All the leads of one rover leg pass through a thin body wall at a single place, and this part protects them there. Measure from the centre of the wall's hole.

- Wall: 1.5 mm sheet with a 16.2 mm round hole.
- Ten braided leads pass: six of 2.5 mm and four of 2.2 mm.
- Their plugs, up to 8 x 4.4 mm, go through one after another, the last beside nine leads.
- Inside, a flange of the wall lies 12 mm below centre. Its bend has an inner radius of 1.5 mm, so the wall is flat only to 10.5 mm below centre.
- Outside, a round flange begins 18 mm above centre, and a leg plate stands 28 mm off the wall.
- The leads bend away on both sides and are tugged lightly in service; no edge may cut them.
- The part must come out with hand tools.
- Dry indoor use, four a year.

The largest plug measures 9.1 mm corner to corner, so I bore the part 12 mm. Ten leads fill about 45 of its 113 mm², which leaves room for the last plug beside the others.

It is a bush turned and threaded from 6061 bar. A 19 mm head rests on the outside of the wall, and an M16 x 1 shank passes the 16.2 mm hole and takes a panel nut inside. A nut 19 mm across flats reaches 11 mm from centre at its corners, which clears the flange at 12 mm but not the start of its bend at 10.5 mm. The nut is therefore left with a flat downward: there it reaches only 9.5 mm, and it lies flat on the wall.

The first 2 mm of the shank is relieved to 14.6 mm. The thread can then run out, and the nut still pulls up on a 1.5 mm wall. The bore opens by 1.5 mm at the outer end and 0.6 mm at the inner, so the leads bend over a bevel and not a sharp edge. The head stands 11 mm out, well short of the leg plate.

The part in build123d (millimetres):

```python
"""Cable port."""

from build123d import *

LEAD_IN = 0.4
PORT_D = 19
PORT_L = 11
PORT_BORE = 12
PORT_THREAD = 16


def turned(outside, inside=()):
    """Revolves an outer and an inner profile, both (radius, z) with z rising, into the part being built."""
    inside = list(inside) or [(0, outside[0][1]), (0, outside[-1][1])]
    with BuildSketch(Plane.XZ) as half:
        Polygon(*outside, *reversed(inside), align=None)
    revolve(half.sketch, axis=Axis.Z)


def rim(d, z0, z1, first=LEAD_IN, last=LEAD_IN):
    """A stretch of one diameter in a turned profile, with a chamfer at either end; negative chamfers open a bore."""
    r = d / 2
    start = [(r - first, z0), (r, z0 + abs(first))] if first else [(r, z0)]
    return start + ([(r, z1 - abs(last)), (r - last, z1)] if last else [(r, z1)])


PORT_SHANK, PORT_RELIEF = 6.5, (PORT_THREAD - 1.4, 2)
PORT_OUTSIDE = rim(PORT_THREAD, -PORT_SHANK, -PORT_RELIEF[1], 0.6, 0) + rim(PORT_RELIEF[0], -PORT_RELIEF[1], 0, 0, 0) + rim(PORT_D, 0, PORT_L, last=0.8)
PORT_INSIDE = rim(PORT_BORE, -PORT_SHANK, PORT_L, -0.6, -1.5)

with BuildPart() as port:
    turned(PORT_OUTSIDE, PORT_INSIDE)  # the bush for a leg's leads, flared at both ends; M16 x 1 behind the head

result = port.part
```
